- Carries a front wheel of a field robot and turns it about the kingpin. One is needed on the left and one on the right, 40 a year.
- Datum: kingpin axis at wheel-centre height; x outward, y forward, z up.
- Ball joints above and below: M12 studs with 15 mm of thread, shoulders at z = ±35.
- Stub axle: 20 mm diameter along x through the datum, clamped between faces at x = ±15.
- Brake caliper: mounting face at x = 15, two M8 screws at y = 62, z = ±22.
- Tie rod: M10 bolt, vertical, at x = -16, y = -90; its spacer bears on a face at z = -5.
- Loads: 1.25 kN upward at x = 70 in a bump, 100 N m of brake torque, 1 kN from the tie rod.
- Wet, muddy surroundings.

Five interfaces in two directions have to hold their places, so the knuckle is milled from one block of C45 rather than welded. It is symmetrical about wheel-centre height: turned over, the same piece serves the other side.

The core is a post 30 mm square and 64 mm high. The 20 mm axle bore leaves 5 mm of wall each side. A 20 mm boss brings the ends out to the ball joints' shoulders. The M12 threads are 18 mm deep, and their drilled ends stop short of the axle bore.

A 10 mm fin reaches forward to y = 72 for the caliper, with a 9 mm radius where it leaves the post. The brake pushes along the fin's 64 mm height, its stiff direction.

The steering arm is 10 mm thick and widens to 30 mm at the post. There the tie rod bends it with 1 kN x 75 mm, which gives 50 MPa.

The part in build123d (millimetres):

```python
"""Knuckle. The same piece on both sides, turned over."""

import math
from collections import namedtuple
from build123d import *

X = Vector(1, 0, 0)
Z = Vector(0, 0, 1)
ON_FLOOR = (Align.CENTER, Align.CENTER, Align.MIN)
PITCH = {3: 0.5, 4: 0.7, 5: 0.8, 6: 1, 8: 1.25, 10: 1.5, 12: 1.75}
CLEARANCE = {3: 3.4, 4: 4.5, 5: 5.5, 6: 6.6, 8: 9, 10: 10.5, 12: 12.5}


def tan(degrees):
    return math.tan(math.radians(degrees))


Bore = namedtuple("Bore", "at along d depth thread reamed", defaults=(0, 0))


def through(at, along, d, depth, reamed=False):
    return Bore(Vector(at), Vector(along), d, depth, 0, depth * reamed)


def tapped(at, along, m, thread):
    return Bore(Vector(at), Vector(along), m, thread + 2 * PITCH[m], thread)


def core_of(m):
    """The tap drill of a coarse thread."""
    return round(m - PITCH[m] + 0.01, 1)


def drill_of(bore):
    return core_of(bore.d) if bore.thread else bore.d - (0.5 if bore.d > 13 else 0.2) * bool(bore.reamed)


def is_blind(bore):
    return 0 < (bore.thread or bore.reamed) < bore.depth


WISHBONE_RISE = 60
BallJoint = namedtuple("BallJoint", "ball housing reach m thread")
BALL_JOINT = BallJoint(22, 32, 25, 12, 15)  # reach: from the ball's centre to the stud's shoulder
KNUCKLE, KNUCKLE_H, KNUCKLE_BOSS_D, KNUCKLE_FIN = 30, 64, 20, (10, 72)  # the caliper's fin: thick, its end from the kingpin
KNUCKLE_END = WISHBONE_RISE - BALL_JOINT.reach
STEERING_ARM, ARM_T = (-16, -90), 10
CALIPER_SCREWS = [(62, -22), (62, 22)]


def lobe(first, second, centre, radius):
    """The outline from an edge, first to second, round a circle that lies on its left."""
    def touch(point, way):
        out = Vector(point) - Vector(centre)
        return Vector(centre) + out.normalized().rotate(Axis.Z, way * math.degrees(math.acos(radius / out.length))) * radius
    start, end = touch(second, 1), touch(first, -1)
    with BuildSketch() as outline:
        with BuildLine():
            Polyline(end, first, second, start)
            TangentArc(start, end, tangent=start - Vector(second))
        make_face()
    return outline.sketch


def drill(bores):
    """Cuts holes into the part that is being built."""
    for bore in bores:
        with Locations(Plane(bore.at, z_dir=bore.along)):
            Cylinder(bore.d / 2, bore.thread or bore.reamed or bore.depth, align=ON_FLOOR, mode=Mode.SUBTRACT)
            if is_blind(bore):
                core = drill_of(bore) / 2
                Cylinder(core, bore.depth, align=ON_FLOOR, mode=Mode.SUBTRACT)
                with Locations((0, 0, bore.depth)):
                    Cone(core, 0, core * tan(20), align=ON_FLOOR, mode=Mode.SUBTRACT)


KNUCKLE_BORES = {s: tapped((0, 0, s * KNUCKLE_END), Z * -s, BALL_JOINT.m, BALL_JOINT.thread + 3) for s in (-1, 1)}
KNUCKLE_FIN_BORES = [through((KNUCKLE / 2, *at), -X, CLEARANCE[8], KNUCKLE_FIN[0]) for at in CALIPER_SCREWS]
KNUCKLE_ARM_BORE = through((*STEERING_ARM, ARM_T / 2), -Z, 10.2, ARM_T)
KNUCKLE_STUB_BORE = through((KNUCKLE / 2, 0, 0), -X, 20, KNUCKLE, reamed=True)


def knuckle_post():
    """From above, with the fin that carries the caliper."""
    half, (thick, end) = KNUCKLE / 2, KNUCKLE_FIN
    with BuildSketch() as outline:
        Polygon((-half, -half), (half, -half), (half, end), (half - thick, end), (half - thick, half), (-half, half), align=None)
        fillet(outline.vertices().sort_by_distance((half - thick, half))[0], 9)
        fillet([outline.vertices().sort_by_distance(corner)[0] for corner in ((-half, -half), (half, -half), (-half, half))], 3)
    return outline.sketch


def knuckle_arm():
    return lobe((KNUCKLE / 2, 3 - KNUCKLE / 2), (-KNUCKLE / 2, 3 - KNUCKLE / 2), STEERING_ARM, 13)


with BuildPart() as piece:
    extrude(knuckle_post(), amount=KNUCKLE_H / 2, both=True)
    extrude(knuckle_arm(), amount=ARM_T / 2, both=True)
    Cylinder(KNUCKLE_BOSS_D / 2, 2 * KNUCKLE_END)
    drill([*KNUCKLE_BORES.values(), KNUCKLE_ARM_BORE, KNUCKLE_STUB_BORE, *KNUCKLE_FIN_BORES])

result = piece.part
```
